A drone's motor base has a half-round saddle in which the 35 mm arm tube lies; needed is the upper half that holds the tube down while the rotor lifts with up to 145 N. From the point where the rotor's axis crosses the tube's, the tube ends 56 mm away and the saddle reaches to 98 mm, with M3 threads at 76 and 88 mm, 23.5 mm to either side; the motor, 89 mm in diameter, stands above the height of the tube's axis and turns from 9 mm up. Between tube and motor the base's neck is open on top, 31 mm wide, and this part has to keep spray out of it; 18,000 a year.

The lift tips the motor base about the tube's end, so the tube pushes up on this half near its far edge with roughly 145 x 56 / 42 = 190 N. Four M3 screws hold that easily; the real task is an even grip on a thin tube.

A half shell with a 3 mm wall does it, with four raised bands round its back and 5 mm thick ears for the screws. It starts 0.5 mm above the tube's axis, so the screws pull it onto the tube before the two halves can meet.

A flat tongue, 35 mm wide, runs on toward the motor and covers the open neck. It ends in an arc 0.3 mm clear of the motor's outline. Bare metal alone wouldn't keep the spray out: a 0.3 mm slit stays open along the arc, and one of 0.5 mm under the tongue down each side. So a bead of neutral-cure silicone is pressed into all three once the screws are tight, from the tube's end to the motor, no higher than the tongue's top so that it stays clear of the turning bell. Whenever the clamp or the motor comes off, the bead has to be cut and then laid afresh. The shell itself stops 51 mm from the rotor axis, 6.5 mm from the turning bell.

Die-casting in A380 gives bands, ears and tongue at once; only the four holes are drilled, in a jig.

The part in build123d (millimetres):

```python
"""Motor clamp."""

import math
from build123d import *

CAST_DRAFT = 3
M3_CLEAR = 3.4
OUTER_D = 35
MOTOR_D = 89
CLAMP_STOP = -54
CLAMP_D, CLAMP_FROM, CLAMP_TO, CLAMP_GAP = 41, -98, -51, 0.5
CLAMP_SCREWS = [(x, y) for x in (-88, -76) for y in (-23.5, 23.5)]
CLAMP_EAR, CLAMP_BANDS = 5, (-94, -82, -68, -59)
X = Vector(1, 0, 0)
Z = Vector(0, 0, 1)
CUT = Mode.SUBTRACT


def tan(degrees):
    return math.tan(math.radians(degrees))


def level(z):
    return Plane.XY.offset(z)


def outline(points, plane=Plane.XY, radius=0):
    """Sketch: a polygon with rounded corners."""
    points = [tuple(p)[:2] for p in points]
    if sum(a[0] * b[1] - a[1] * b[0] for a, b in zip(points, points[1:] + points[:1])) < 0:
        points.reverse()
    with BuildSketch(plane) as sketch:
        Polygon(*points, align=None)
        if radius:
            fillet(sketch.vertices(), radius)
    return sketch.sketch


def oblong(x0, x1, y0, y1, plane=Plane.XY, radius=0):
    return outline([(x0, y0), (x1, y0), (x1, y1), (x0, y1)], plane, radius)


def cone(d, at, length, axis=Z, draft=0):
    """A round that narrows by draft along its axis."""
    plane = Plane(at, z_dir=axis)
    return Solid.make_cone(d / 2, d / 2 - length * tan(draft), length, plane) if draft else Solid.make_cylinder(d / 2, length, plane)


def peg(d, places, length, axis=Z, draft=0, mode=Mode.ADD):
    """Feature: a round boss at one place, or at each of a list."""
    add([cone(d, at, length, axis, draft) for at in (places if isinstance(places, list) else [places])], mode=mode)


def hole(d, places, length, axis=Z, draft=0):
    peg(d, places, length, axis, draft, CUT)


def turned(profile, at=(0, 0, 0), axis=Z, mode=Mode.ADD, radius=0):
    """Feature: a profile of (diameter, height) revolved about an axis."""
    across = Plane(at, z_dir=axis).x_dir
    revolve(outline([(d / 2, h) for d, h in profile], Plane(at, across, across.cross(Vector(axis))), radius), Axis(at, axis), mode=mode)


def block(x0, x1, y0, y1, z0, z1, radius=0, draft=0, mode=Mode.ADD):
    """Feature: a rounded rectangle drawn from z0 to z1, narrowing by draft."""
    pad(oblong(x0, x1, y0, y1, level(z0), radius), z1 - z0, draft, mode)


def prism(sketch, height, draft=0):
    """A sketch drawn along its normal, or against it, narrowing by draft."""
    face = sketch.faces()[0]
    if not draft:
        return Solid.extrude(face, face.normal_at() * height)
    plane = Plane(face.center(), z_dir=face.normal_at())
    with BuildPart() as part:
        extrude(plane.to_local_coords(face), abs(height), taper=draft)
    solid = part.solid()
    return plane.location * (solid if solid.center().Z * height > 0 else solid.mirror(Plane.XY))


def pad(sketch, height, draft=0, mode=Mode.ADD, both=False):
    """Feature: a drafted extrusion, to one side of its sketch or to both."""
    add([prism(sketch, h, draft) for h in ((height, -height) if both else (height,))], mode=mode)


BANDS = [p for x in CLAMP_BANDS for p in ((CLAMP_D, x - 2), (CLAMP_D + 2, x - 1.2), (CLAMP_D + 2, x + 1.2), (CLAMP_D, x + 2))]


def clamp_ears(z):
    (x0, y0), (x1, y1) = CLAMP_SCREWS[0], CLAMP_SCREWS[-1]
    return oblong(x0 - 5, x1 + 5, y0 - 4.5, y1 + 4.5, level(z), 4)


machined = True

with BuildPart() as part:
    turned([(0, CLAMP_FROM - 1), (CLAMP_D, CLAMP_FROM - 1), *BANDS, (CLAMP_D, CLAMP_TO - 3), (CLAMP_D - 6, CLAMP_TO + 1), (0, CLAMP_TO + 1)], axis=X)
    block(CLAMP_FROM, CLAMP_TO, -CLAMP_D, CLAMP_D, CLAMP_GAP, CLAMP_D, draft=2, mode=Mode.INTERSECT)
    pad(clamp_ears(CLAMP_GAP), CLAMP_EAR, 2)
    block(CLAMP_STOP + 1, -38, -17.5, 17.5, CLAMP_GAP, 3, 1, CAST_DRAFT)  # the tongue; silicone fills the slits along its arc and sides
    hole(MOTOR_D + 0.6, (0, 0, 0), 4, draft=-CAST_DRAFT)
    add(cone(OUTER_D, (0, 0, 0), -CLAMP_FROM, -X) & prism(oblong(2 * CLAMP_FROM, CLAMP_STOP + 0.7, -CLAMP_D, CLAMP_D), CLAMP_D, 2), mode=CUT)
    if machined:
        hole(M3_CLEAR, [(x, y, 0) for x, y in CLAMP_SCREWS], CLAMP_EAR + 1)

result = part.part
```
